- Two of these, opposite each other, let a lens head slide 20 mm forward but not turn.
- Datum: the mount's front face, z = 0, forward positive; distances x from the lens axis.
- Mount: two M1.6 tapped holes at x = 19.45 mm, 6.7 mm either side of the key's centre line. Screw heads are 3 mm across and 1.6 mm high.
- Sliding tube: 41 mm outside, 29.4 mm long, with a keyway 7 mm wide whose floor is at x = 17.5. Its rear end moves from z = 4.6 to 24.6, and this whole travel may be set up to 0.7 mm further back or forward.
- Around the tube is a threaded ring of 39.4 mm bore; around the foot, a 46.2 mm bore.
- Load: a 2 N m twist on the head, 54 N on a flank of each key, worst with the head forward.
- Greased sliding, close to the light path.
- 20,000 a year.

The hard case is the head fully forward, with its travel set 0.7 mm forward too, when the tube's rear edge pushes on the key 25.3 mm from the mount. I make the key 31.5 mm long, so 6.2 mm still lies in the keyway there.

It is 6.9 mm wide for 0.05 mm of play a side, and 1.4 mm thick, from x = 17.7 to 19.1. That clears the keyway floor by 0.2 mm, and its corners clear the threaded ring. Above the 2 mm foot the lever is 23.3 mm: 54 × 23.3 / (1.4 × 6.9² / 6) = 113 MPa. Half-hard C360 brass takes that, and it slides well on aluminium. Radii of 1.5 mm ease the root, and 0.6 mm chamfers lead the tip in.

The foot spreads to 17 × 3.5 mm for the two screws. Foot and screw head together stand 3.6 mm high, 1.0 mm below the tube, and still 0.3 mm below it when it is set 0.7 mm back. I mill both flanks in one set-up from flat bar and paint the face toward the light matt black against glare.

The part in FreeCAD (millimetres):

```python
"""Guide key."""

import FreeCAD as App
import Part
from FreeCAD import Vector

SLIDE = 0.1
MOUNT_FRONT = 6
KEYWAY_W = 7
KEYWAY_R = 17.5
KEY_W, KEY_R, KEY_T, KEY_TIP, KEY_ROOT, KEY_LEAD = KEYWAY_W - SLIDE, KEYWAY_R + 0.2, 1.4, 37.5, 1.5, 0.6
FOOT_W, FOOT_H, FOOT_T, KEY_HOLE = 17, 3.5, 2, 1.8
KEY_SCREW_X, KEY_SCREW_Y, KEY_L = KEY_R + FOOT_H / 2, 6.7, KEY_TIP - MOUNT_FRONT


def edges_along_x(shape):
    return [e for e in shape.Edges if abs(e.tangentAt(e.FirstParameter).x) > 0.99]


tee = Part.makeBox(KEY_T, FOOT_W, FOOT_T, Vector(KEY_R, -FOOT_W / 2, 0))
tee = tee.fuse(Part.makeBox(KEY_T, KEY_W, KEY_L, Vector(KEY_R, -KEY_W / 2, 0))).removeSplitter()

root_edges = [
    e
    for e in edges_along_x(tee)
    if abs(e.CenterOfMass.y) < KEY_W and FOOT_T / 2 < e.CenterOfMass.z < FOOT_T * 1.5
]
tee = tee.makeFillet(KEY_ROOT, root_edges)

tip_edges = [e for e in edges_along_x(tee) if e.CenterOfMass.z > KEY_L - 0.01]
tee = tee.makeChamfer(KEY_LEAD, tip_edges)

foot = Part.makeBox(FOOT_H, FOOT_W, FOOT_T, Vector(KEY_R, -FOOT_W / 2, 0))
holes = [
    Part.makeCylinder(KEY_HOLE / 2, FOOT_T + 2, Vector(KEY_SCREW_X, y, -1))
    for y in (-KEY_SCREW_Y, KEY_SCREW_Y)
]
key = tee.fuse(foot).cut(holes).removeSplitter()

result = key
Part.show(result)
```
